The last segment of a robot finger carries a rubber pad and a force sensor. Take the joint pin as origin and x towards the nose, 44 mm away. The segment before it has a fork 10 mm wide and ends in a 9 mm radius round the joint. The part turns on that 2 mm pin. A link 1.5 mm thick curls it by another 2 mm pin, 8 mm long, fixed in this part 6 mm from the joint, at 132° from x towards the back. The film sensor is 26 × 9 × 0.4 mm, and its plug must pass through to the back. The pad forms the finger's palm side, flanks and nose, and is glued over the sensor; its flat seat passes 2.7 mm to the palm side of the axis at x = 27.5 and tilts 9° towards the back at the nose. A stalled grip presses with about 12 N. Keep it light. Fifteen a year are needed.

Rubber replaces the whole palm side, so what remains is a light shell with a flat seat and a strong root. ABS filament printing makes the domed back and the hollow in one piece, without a mould for 15 a year.

The root is a lug 9.4 mm wide, which leaves 0.3 mm each side in the fork. A 2.1 mm slot takes the link. The joint hole is reamed to 2.03 mm to run on its pin, and the link's pin is pressed into 1.97 mm. At 12 N on the pad, the link pushes with about 55 N when square to its lever: near 5 MPa under the pin.

The body starts 9.5 mm from the joint, 0.5 mm clear of the segment before it, and is 16 mm wide there. Between x = 12 and 37.5 it is hollow with a 1.4 mm skin, also under the seat.

Behind the sensor an opening of 3.6 × 4.8 mm passes the plug to the back.

The model, in CadQuery:

```python
"""Short fingertip."""

import math
import cadquery as cq

RUNNING_FIT = 0.03  # a reamer's oversize round a bought pin

FINGER_W = 16
FINGER_SKIN = 1.4
LUG_W = 9.4
LINK_SLOT = 2.1
JOINT_R = 9
SHORT_TIP = 44
TIP_ROOT, TIP_NOSE = 12, 6.5  # hollow between these ends, to spare the wrist; the sensor's way opens it to both sides
PIN_D = 2
PIN_SEAT = 1.97
PIN_BORE = PIN_D + RUNNING_FIT  # reamed: the short levers magnify any play
CURL = (6 * math.cos(math.radians(132)), 6 * math.sin(math.radians(132)))  # coupling link's pin on the tip
TIP_SLOT = [(-12, -12), (-3, -12), (5.5, 2), (5.5, 12), (-12, 12)]  # for the coupling link
PAD_MIDDLE = 16.5
PAD_BACK = 16
PAD_TILT = math.radians(9)
SENSOR = (26, 9, 1)
SENSOR_WAY = (-PAD_BACK, -SENSOR[0] / 2 + 0.6, -2.4, 2.4, 0.6)  # passes the sensor's plug


def pad_place(length):
    return cq.Plane(
        origin=(length - PAD_MIDDLE, 0, -2.7),
        xDir=(math.cos(PAD_TILT), 0, math.sin(PAD_TILT)),
        normal=(math.sin(PAD_TILT), 0, -math.cos(PAD_TILT)),
    )


def tip_rows(length):
    """x, half width, pad side, back."""
    return [
        (JOINT_R + 0.5, FINGER_W / 2, -JOINT_R, JOINT_R),
        (length - 25.5, 7.7, -9, 7.6),
        (length - 14, 7.2, -8.5, 5.6),
        (length, 5.8, -3.8, 2.8),
    ]


def arch(x, half, low, rise, power):
    """Half a superellipse across Y at x, from +half to -half; rise is its height above low."""
    turns = [math.pi * k / 14 for k in range(15)]
    even = [
        math.atan2(math.sin(t) ** (power / 2), math.copysign(abs(math.cos(t)) ** (power / 2), math.cos(t)))
        for t in turns
    ]
    points = []
    for k, t in enumerate(even):
        y = half * math.copysign(abs(math.cos(t)) ** (2 / power), math.cos(t))
        z = low + rise * (math.sin(t) ** (2 / power) if 0 < k < 14 else 0)
        points.append(cq.Vector(x, y, z))
    up = cq.Vector(0, 0, math.copysign(1, rise))
    tangents = [up * (points[1] - points[0]).Length, up * -(points[-1] - points[-2]).Length]
    return cq.Edge.makeSpline(points, tangents=tangents, parameters=list(range(15)), scale=False)


def sculpt(rows, power, nose):
    """A smooth digit along X through rows (x, half width, low, high): domed over its last nose mm."""
    first, last, sections = rows[0][0], rows[-1][0], []
    curve = cq.Edge.makeSpline([cq.Vector(*r[1:]) for r in rows], parameters=[r[0] for r in rows])
    steps = [math.radians(a) for a in (0, 20, 40, 57, 71, 82)]
    stations = [first + (last - nose - first) * k / 7 for k in range(7)]
    stations += [last - nose * (1 - math.sin(t)) for t in steps]
    for x in stations:
        half, low, high = curve.positionAt(x, mode="parameter").toTuple()
        dome = math.sqrt(1 - max(1 - (last - x) / nose, 0) ** 2)
        mid, rise = (low + high) / 2, (high - low) / 2 * dome
        fullness = 2.2 + (power - 2.2) * min((last - x) / (last - first) * 1.6, 1)
        sections.append(cq.Wire.assembleEdges([arch(x, half * dome, mid, r, fullness) for r in (rise, -rise)]))
    return cq.Workplane(obj=cq.Solid.makeLoft(sections))


def pad_side(place, start, z):
    """All that lies ahead of start and more than z off a pad's seat."""
    return (
        cq.Workplane(place)
        .workplane(offset=z)
        .moveTo((start + 40) / 2, 0)
        .rect(40 - start, 60)
        .extrude(30 - z)
    )


length = SHORT_TIP

pad = pad_place(length)

hollow = (
    sculpt([(x, half - FINGER_SKIN, low, high - FINGER_SKIN) for x, half, low, high in tip_rows(length)], 3.2, 6)
    .intersect(
        cq.Workplane("YZ", origin=(TIP_ROOT, 0, 0))
        .rect(FINGER_W, 2 * JOINT_R)
        .extrude(length - TIP_NOSE - TIP_ROOT)
    )
    .cut(pad_side(pad, -length, -FINGER_SKIN))
)

lug = (
    cq.Workplane("XZ", origin=(0, LUG_W / 2, 0))
    .moveTo(0, -JOINT_R)
    .lineTo(8, -JOINT_R)
    .lineTo(JOINT_R + 2, -7)
    .lineTo(JOINT_R + 2, 7.5)
    .lineTo(8, JOINT_R)
    .lineTo(0, JOINT_R)
    .threePointArc((-JOINT_R, 0), (0, -JOINT_R))
    .close()
    .extrude(LUG_W)
    .edges("|Y")
    .filter(lambda e: abs(e.Center().x - 8) < 0.01)
    .fillet(8)
)

link_slot = cq.Workplane("XZ", origin=(0, LINK_SLOT / 2, 0)).polyline(TIP_SLOT).close().extrude(LINK_SLOT)

u0, u1, v0, v1, way_r = SENSOR_WAY
sensor_way = (
    cq.Workplane(pad)
    .center((u0 + u1) / 2, (v0 + v1) / 2)
    .placeSketch(cq.Sketch().rect(u1 - u0, v1 - v0).vertices().fillet(way_r))
    .extrude(-20)
)

pin_holes = (
    cq.Workplane("XZ", origin=(0, LUG_W / 2, 0))
    .circle(PIN_BORE / 2)
    .moveTo(*CURL)
    .circle(PIN_SEAT / 2)
    .extrude(LUG_W)
)

result = (
    sculpt(tip_rows(length), 3.2, 6)
    .cut(hollow)
    .union(lug)
    .cut(link_slot)
    .cut(pad_side(pad, -PAD_BACK, 0))
    .cut(sensor_way)
    .cut(pin_holes)
)
```
